Three reaction wheels turn a small satellite. Each runs at 6,500 rpm in a square aluminium housing that must be closed at the front, with the rotor's second bearing carried there. Six are needed a year.

Datum: the housing's front face, on the wheel's axis; heights outward, in mm.

- Housing: 44 square with 4 mm corners and a round room of 40. M2 threads lie at (±18, ±18).
- Steel bearing: 9 outside, from -0.5 to 3.5. It must stay free to slide along the axis, also 60 K colder.
- A wave washer, 0.6 high when fitted, presses on the bearing's outer ring.
- Shaft: 4 diameter with 0.3 chamfers, ending at 3.95. In launch it must be stopped before the washer goes flat.
- The rotor's front face lies at -1.5.
- Rotor: 106 g, at 42 g in any direction.
- Air must escape in vacuum.

The bearing has to line up with its partner deep in the housing. A spigot of 39.96 mm centres the cover in the 40 mm room. Spigot and bearing seat are milled in one set-up, so they share an axis. The spigot is 1 mm deep and leaves 0.5 mm to the rotor.

The seat is 9.03 mm. At 60 K colder, aluminium closes on steel by 9 × 13 × 10⁻⁶ × 60 = 0.007 mm, so the bearing still slides and the washer keeps its preload.

The seat's end lies at 4.1, which gives the washer its 0.6 mm and leaves 0.15 mm before the shaft's end. Under launch load the shaft lands there with 0.106 × 412 = 44 N. A 3 mm vent leaves a ring of about 2 mm² for the contact, which is 22 MPa and harmless to 6061.

A 2.5 mm plate is too thin for this seat, so a 14 mm boss rises to 5.5 mm round it. Countersunk holes at the corners keep the M2 heads flush.

The part in FreeCAD (millimetres):

```python
"""Wheel cover. z = 0 lies on the housing; the spigot centres its bearing."""

import FreeCAD as App
import Part
from FreeCAD import Vector

CLEAR = {1.6: 1.8, 2: 2.2, 2.5: 2.7, 3: 3.2}
SINK = {2: 4.5, 2.5: 5.6}  # ISO 10642 heads
WHEEL_BOX = 44
WHEEL_DEPTH = 20
WHEEL_ROOM = 40
WHEEL_CORNER = 18
STATOR_Z = 4.5
STATOR = 5
BEARING_D = 9
BEARING_WIDTH = 4
BEARING_GAP = 10
WAVE = 0.6
BEARING_Z = (STATOR_Z + STATOR - BEARING_WIDTH, STATOR_Z + STATOR + BEARING_GAP)
COVER = 2.5
COVER_BOSS = 5.5
BEARING_SEAT = BEARING_D + 0.03
UP, DOWN = Vector(0, 0, 1), Vector(0, 0, -1)


def bore(d, depth, pos, direction):
    """A flat-bottomed hole from pos along direction."""
    return Part.makeCylinder(d / 2, depth, pos, direction)


def countersunk(d, depth, pos):
    head = Part.makeCone(SINK[d] / 2, CLEAR[d] / 2, (SINK[d] - CLEAR[d]) / 2, pos, DOWN)
    return bore(CLEAR[d], depth, pos, DOWN).fuse(head)


def lead_in(d, pos, direction, size=0.3):
    return Part.makeCone(d / 2 + size, d / 2, size, pos, direction)


plate = Part.makeBox(WHEEL_BOX, WHEEL_BOX, COVER, Vector(-WHEEL_BOX / 2, -WHEEL_BOX / 2, 0))
plate = plate.makeFillet(4, [e for e in plate.Edges if abs(e.Length - COVER) < 1e-6])
spigot = Part.makeCylinder(WHEEL_ROOM / 2 - 0.02, 1, Vector(0, 0, -1))
boss = Part.makeCylinder(7, COVER_BOSS)
part = plate.multiFuse([spigot, boss]).removeSplitter()

bottom = Vector(0, 0, -1)
part = part.cut(bore(BEARING_SEAT, BEARING_Z[1] + BEARING_WIDTH + WAVE - WHEEL_DEPTH + 1, bottom, UP))
part = part.cut(lead_in(BEARING_SEAT, bottom, UP))
part = part.cut(bore(3, COVER_BOSS + 1, bottom, UP))  # vent

for x in (-WHEEL_CORNER, WHEEL_CORNER):
    for y in (-WHEEL_CORNER, WHEEL_CORNER):
        part = part.cut(countersunk(2, COVER, Vector(x, y, COVER)))

result = part.removeSplitter()
Part.show(result)
```
